Four small keys sit in the end wall of a game controller's case, pressed now and then by a fingertip. This is the part the finger touches.

- The ABS wall is 3 mm thick and leans 1°. Each key has a 9.4 mm hole in it, 20 mm from the next.
- The key goes in from inside and must not fall out.
- Behind it, a silicone dome switch on an upright board has a stem with a 2.5 mm flat top, 1.2 mm behind the wall's inner face. It travels 1 mm and returns the key.
- A light pipe, 3 mm across, comes through the wall 9.5 mm above each key's centre.
- The key must be easy to find by touch and still stand out when pressed.
- Black, like the case.
- 80,000 a year.

The dome does the springing, so the key only has to slide, stay in and pass on the push. One black ABS moulding does that.

The button is 9 mm across, 0.2 mm clear of its hole all round, and tapers by 0.5° a side towards the finger. It is 5.2 mm tall from the wall's inner face and stands about 2 mm out. After 1 mm of travel it is still 1 mm proud. The finger's edge is rounded to 1 mm.

A flange 11.6 mm across, 1.3 mm wider than the button on each side, catches behind the wall. It stays 2.2 mm clear of the light pipe. It is 1.2 mm thick, which just fills the space between wall and dome, so the key has almost no slack.

The cap is hollow with 1.2 mm walls, so that the face sinks less than a solid button's would. A 2 mm post in the middle carries the push to the dome's stem. It is thicker than the face it stands on, so a small sink mark can still show in the middle of the face; the key works the same with it. Nothing undercuts, so a plain two-part mould makes it.

The model, in CadQuery:

```python
"""Side cap."""

from math import radians, tan
import cadquery as cq

WALL = 3
FINE_DRAFT = 0.5
SIDE_D = 9
SIDE_PROUD = 2.2
CAP_T = 1.2
CAP_FLANGE = 1.3


def lean(height, angle=FINE_DRAFT):
    return height * tan(radians(angle))


def turned(*points):
    """A solid of revolution about z from its (radius, height) outline."""
    return cq.Workplane("XZ").polyline(points).close().revolve(360, (0, 0), (0, 1))


def post(d, root, tip):
    """A drafted post or core pin between two heights, d across at its tip."""
    return turned((0, tip), (d / 2, tip), (d / 2 + lean(abs(root - tip)), root), (0, root))


d = SIDE_D
height = WALL + SIDE_PROUD

r = d / 2
cap = (
    turned((0, height), (r - lean(height), height), (r, 0), (r + CAP_FLANGE, 0), (r + CAP_FLANGE, -CAP_T), (r - CAP_T, -CAP_T),
           (r - CAP_T - lean(height), height - CAP_T), (0, height - CAP_T))
    .faces(">Z").edges().fillet(1)
    .union(post(2, height - CAP_T, -CAP_T))
)

result = cap
```
